Holds a small petrol engine and its generator in line; distances run forward from the engine's face. The engine has a 78 mm pilot bore and four M6 threads on a 96 mm circle, at 45°. The generator's face lies at 80 mm, with a 20 mm boss, four M4 threads on a 44 mm circle at 45°, and air holes between them. A 55 mm coupling turns between 9 and 67 mm; its forward clamp screw, at 57 mm, needs a key. A plate at 38 mm carries the set by four M6 screws on a 96 mm circle, 30° either side of vertical. The set moves on rubber in a 124 mm wall hole from 16 to 18 mm. A servo block sits to port, 52 mm from the axis, from 1 to 11 mm, on two M5 screws 24 mm apart. Torque pulses reach 20 N m. The engine's side is wet. 30 a year.

Alignment comes first, because the coupling wears if the shafts run out of line. Both pilots are turned in one setting, with 0.04 mm of play. That calls for one solid piece, in 6061 bar.

- **Flange:** 112 mm across and 38 mm long, from engine to plate. It leaves 6 mm in the wall hole. Engine screws sit in deep counterbores on 14 mm of metal. Pulses load them with 20 / (4 × 0.048) = 104 N each.
- **Barrel:** 70 mm outside and 58 mm inside, so the coupling has 1.5 mm all round. The narrow gap hinders spray.
- **Mouth:** 66 mm wide and reaching 8 mm forward of the engine's face, it catches water from the engine. A 5 mm hole at the bottom drains it outside the wall.
- **Windows:** four of 20 mm, centred at 63 mm, admit the generator's air and the key for the clamp screw.
- **Servo seat:** a milled flat with two tapped M5 holes.

It is anodised against the wet.

CAD program (FreeCAD, mm):

```python
"""Adapter. Holds engine and generator in line by their pilots. The coupling runs close in its bore, and air from forward of the wall leaves by that gap, which keeps spray out.
Z is the crank's axis, forward from the engine's face; X is up, and port is -Y."""

import math
import FreeCAD as App
import Part
from FreeCAD import Vector

SIDES = (1, -1)  # up, down
CLEAR = {3: 3.4, 4: 4.5, 5: 5.5, 6: 6.6, 8: 9, 12: 12.3, 16: 16.3, 20: 20.5}  # clearance holes by thread
SHEET = 2
CLUTCH_GAP = 16
MOUNT_H = 20
ENGINE_PILOT, ENGINE_PCD = 78, 96  # the engine's clutch face, four M6
ADAPTER_D, ADAPTER_FLANGE = 112, CLUTCH_GAP + SHEET + MOUNT_H
ADAPTER_SPIGOT, ADAPTER_BARREL, ADAPTER_BORE, ADAPTER_LENGTH, ADAPTER_WALL = 4, 70, 58, 80, 6
ADAPTER_SEAT, ADAPTER_COUNTERBORE, ADAPTER_TAPPED, WINDOW_D, WINDOW_X, WINDOW_TURN, AIR_HOLE = 14, 11, 14, 20, 63, 55, 10
GENERATOR_PILOT, GENERATOR_PCD, PILOT_PLAY = 20, 44, 0.04
ADAPTER_MOUTH, ADAPTER_DRAIN = (66, 8), (5, 4)  # catches spray from the engine's fan, and drains it outside the wall
ADAPTER_FLAT = 52
BLOCK_X = 6
BLOCK_SCREWS = 24
BLOCK_TAPPED = 12
ADAPTER_SCREW_TURN = 30


def grid(size):
    return [(i * size[0] / 2, j * size[1] / 2) for i in (-1, 1) for j in (-1, 1)]


def polar(r, degrees):
    return r * math.cos(math.radians(degrees)), r * math.sin(math.radians(degrees))


def ring(pcd, count, start=0, centre=(0, 0)):
    return [tuple(c + v for c, v in zip(centre, polar(pcd / 2, start + 360 * k / count))) for k in range(count)]


def drill(shape, radius, depth, at, way):
    """Cuts a hole that starts at a point and runs along way."""
    return shape.cut(Part.makeCylinder(radius, depth, at, way))


ADAPTER_SCREWS = grid(polar(ENGINE_PCD, ADAPTER_SCREW_TURN))
DOWN = Vector(0, 0, -1)

inner = ADAPTER_LENGTH - ADAPTER_WALL
spigot, mouth = (ENGINE_PILOT - PILOT_PLAY) / 2, ADAPTER_MOUTH[0] / 2
profile = [(ADAPTER_BORE / 2, ADAPTER_MOUTH[1] + 1), (ADAPTER_BORE / 2 + 1, ADAPTER_MOUTH[1]), (mouth, ADAPTER_MOUTH[1]),
           (mouth, 1 - ADAPTER_SPIGOT), (mouth + 1, -ADAPTER_SPIGOT), (spigot - 0.5, -ADAPTER_SPIGOT), (spigot, 0.5 - ADAPTER_SPIGOT), (spigot, 0), (ADAPTER_D / 2, 0), (ADAPTER_D / 2, ADAPTER_FLANGE - 1),
           (ADAPTER_D / 2 - 1, ADAPTER_FLANGE), (ADAPTER_BARREL / 2, ADAPTER_FLANGE), (ADAPTER_BARREL / 2, ADAPTER_LENGTH - 1), (ADAPTER_BARREL / 2 - 1, ADAPTER_LENGTH),
           (GENERATOR_PILOT / 2, ADAPTER_LENGTH), (GENERATOR_PILOT / 2, inner), (ADAPTER_BORE / 2, inner)]
points = [Vector(x, 0, z) for x, z in profile]
adapter = Part.Face(Part.makePolygon(points + points[:1])).revolve(Vector(0, 0, 0), Vector(0, 0, 1), 360)

for x, y in ring(ENGINE_PCD, 4, 45):
    top = Vector(x, y, ADAPTER_FLANGE)
    adapter = drill(adapter, CLEAR[6] / 2, ADAPTER_FLANGE, top, DOWN)
    adapter = drill(adapter, ADAPTER_COUNTERBORE / 2, ADAPTER_FLANGE - ADAPTER_SEAT, top, DOWN)
for x, y in ADAPTER_SCREWS:
    top = Vector(x, y, ADAPTER_FLANGE)
    adapter = drill(adapter, 3, ADAPTER_TAPPED, top, DOWN)
    adapter = drill(adapter, 2.5, ADAPTER_TAPPED + 4, top, DOWN)
for d, start in ((CLEAR[4], 45), (AIR_HOLE, 0)):
    for x, y in ring(GENERATOR_PCD, 4, start):
        adapter = drill(adapter, d / 2, ADAPTER_WALL, Vector(x, y, ADAPTER_LENGTH), DOWN)
for x, y in ring(ADAPTER_BARREL + 2, 4, WINDOW_TURN):  # the generator's air enters here, and a key reaches its hub
    adapter = drill(adapter, WINDOW_D / 2, 11, Vector(x, y, WINDOW_X), Vector(-x, -y, 0))
adapter = drill(adapter, ADAPTER_DRAIN[0] / 2, ADAPTER_D / 2 - mouth + 3, Vector(-ADAPTER_D / 2 - 1, 0, ADAPTER_DRAIN[1]), Vector(1, 0, 0))
# the servo block's seat, to port
adapter = adapter.cut(Part.makeBox(ADAPTER_D, 10, 2 * BLOCK_X, Vector(-ADAPTER_D / 2, -ADAPTER_FLAT - 10, 0)))
for s in SIDES:
    seat = Vector(s * BLOCK_SCREWS / 2, -ADAPTER_FLAT, BLOCK_X)
    adapter = drill(adapter, 2.5, BLOCK_TAPPED, seat, Vector(0, 1, 0))
    adapter = drill(adapter, 2.1, BLOCK_TAPPED + 3, seat, Vector(0, 1, 0))

result = adapter.removeSplitter()
Part.show(result)
```
